A sheet-metal tray with terminals, switches and a circuit board hangs under the roof of an outdoor switchgear box, and four of these parts carry it. The roof is 3 mm mild steel and must stay watertight. The tray is 2 mm thick, has a 5.5 mm hole at each support, and its top face must lie 11 mm below the roof's underside, where its switches meet their cams. It has to come off from below with a screwdriver. Loaded, it weighs about 1 kg; allow for 50 times that, or 500 N in all, when the breaker slams. 4,000 are needed a year.

A screw through the roof would need a seal, so I weld a tapped post under it and leave the roof whole. S235 welds to the roof without trouble. The post is turned from bar and is 11 mm long, which alone sets the tray's height.

The 5.5 mm hole calls for an M5 thread. A 10 mm screw passes the 2 mm tray and engages 8 mm, so it stops 3 mm short of the roof. Each post carries about 125 N, which is little for an M5 thread.

The outside is 12 mm. That leaves 3.5 mm of wall round the thread for the weld, and a seat for the tray wider than the screw's head. Both ends have a 0.5 mm chamfer.

The part in OpenSCAD (millimetres):

```openscad
// Tray post.

$fn = 96;

POST_HIGH = 11;

// A turned ring: both ends are chamfered outside by edge.
module make_ring(bore, outside, long, edge = 0) {
    rotate_extrude()
        difference() {
            hull() {
                square([outside / 2 - edge, long]);
                translate([0, edge])
                    square([outside / 2, long - 2 * edge]);
            }
            translate([-1, -1])
                square([bore / 2 + 1, long + 2]);
        }
}

make_ring(5, 12, POST_HIGH, 0.5);
```
